- Holds the moving end of a drag chain on a router's gantry, beside the left upright.
- Datum: the middle of the upright's 15 mm wide front edge, level with the chain's seat; x to the right, y rearward, z up.
- Upright edge: M4 threads at x = 0, z = -16 and -33. The face is flat and vertical, at y = 0.
- Chain end: 34 mm wide, centred on x = -9.5, sitting on top at z = 0. Its two M4 holes are at y = -35 and -48.
- Nothing may stand further right than the upright's inner face, x = 7.5.
- Load: chain, cables and hoses weigh little, but allow for a hand pulling down with 100 N at the front end.
- Damp, with coolant drips. 800 a year.

Two flat faces at right angles with two holes in each: that is one laser blank and one bend. I take S235 because it bends at an inside radius of one thickness, and zinc plate it against the damp.

The bracket is 34 mm wide, the same as the chain, from x = -26.5 to 7.5, so it ends flush with the upright's inner face. The top leg runs 56 mm forward and covers both chain holes. The other leg hangs 42 mm down the upright.

The 100 N pull sets the thickness. The weak section is the hanging leg at its upper screw hole, 29.5 mm wide. At 3 mm thick, 100 x 55/44 gives about 125 MPa. At 2 mm it would be about 280, past the steel's 235 MPa yield.

Corners are rounded 3 mm, since hands and hoses pass here. That alone is not enough: the laser leaves the cut edges along both faces sharp, and they can cut a hand that pulls on the front end. So they are broken by 0.3 mm, by brushing both sides of the blank before it is bent and plated.

CAD program (FreeCAD, mm):

```python
"""Y chain bracket."""

import math
import FreeCAD as App
import Part
from FreeCAD import Vector

CLEAR = {3: 3.4, 4: 4.5, 5: 5.5, 6: 6.6, 8: 9}
PLATE = 15  # all frame plates
CORNER_R = 3
EDGE_BREAK = 0.3  # on cut edges that a hand meets
X_SPAN = 408
X_AXIS_Y = 578
UP_TOE = 98
LINK_W = 34
LINK_END_HOLES = (20, 33)
Y_CHAIN_X = -221
Y_CHAIN_END = 412
BRACKET_T = 3
Y_BRACKET_L = 56
Y_BRACKET_H = 42
Y_BRACKET_SCREWS = (-16, -33)
Y_BRACKET_HOLES = [(Y_CHAIN_X + (X_SPAN + PLATE) / 2, Y_CHAIN_END + h - X_AXIS_Y + UP_TOE) for h in LINK_END_HOLES]
LEFT = Vector(-1, 0, 0)
REAR = Vector(0, 1, 0)


def bent(x, length, height, t):
    """The section of an angled sheet at x, bent at an inside radius of one thickness."""
    r = 2 * t  # outside radius
    outer = r * math.sqrt(0.5) - r
    inner = t * math.sqrt(0.5) - r
    section = [
        Part.LineSegment(Vector(x, -length, 0), Vector(x, -r, 0)),
        Part.Arc(Vector(x, -r, 0), Vector(x, outer, outer), Vector(x, 0, -r)),
        Part.LineSegment(Vector(x, 0, -r), Vector(x, 0, -height)),
        Part.LineSegment(Vector(x, 0, -height), Vector(x, -t, -height)),
        Part.LineSegment(Vector(x, -t, -height), Vector(x, -t, -r)),
        Part.Arc(Vector(x, -t, -r), Vector(x, inner, inner), Vector(x, -r, -t)),
        Part.LineSegment(Vector(x, -r, -t), Vector(x, -length, -t)),
        Part.LineSegment(Vector(x, -length, -t), Vector(x, -length, 0)),
    ]
    return Part.Face(Part.Wire([s.toShape() for s in section]))


def corners(sheet, t):
    """The edges across a sheet's thickness."""
    return [edge for edge in sheet.Edges if math.isclose(edge.Length, t, abs_tol=1e-5)]


def cut_edges(sheet, t):
    """The edges that the laser leaves along both sides of a bent sheet."""
    return [
        edge
        for face in sheet.Faces
        if 2 * face.Area / face.OuterWire.Length < t
        for edge in face.Edges
        if not math.isclose(edge.Length, t, abs_tol=1e-5)
    ]


bracket = bent(PLATE / 2, Y_BRACKET_L, Y_BRACKET_H, BRACKET_T).extrude(LEFT * LINK_W)
bracket = bracket.makeFillet(CORNER_R, corners(bracket, BRACKET_T))
bracket = bracket.makeChamfer(EDGE_BREAK, cut_edges(bracket, BRACKET_T))  # brushed
holes = [Part.makeCylinder(CLEAR[4] / 2, BRACKET_T, Vector(0, -BRACKET_T, z), REAR) for z in Y_BRACKET_SCREWS]
holes += [Part.makeCylinder(CLEAR[4] / 2, BRACKET_T, Vector(x, y, -BRACKET_T)) for x, y in Y_BRACKET_HOLES]
bracket = bracket.cut(holes)

result = bracket
Part.show(result)
```
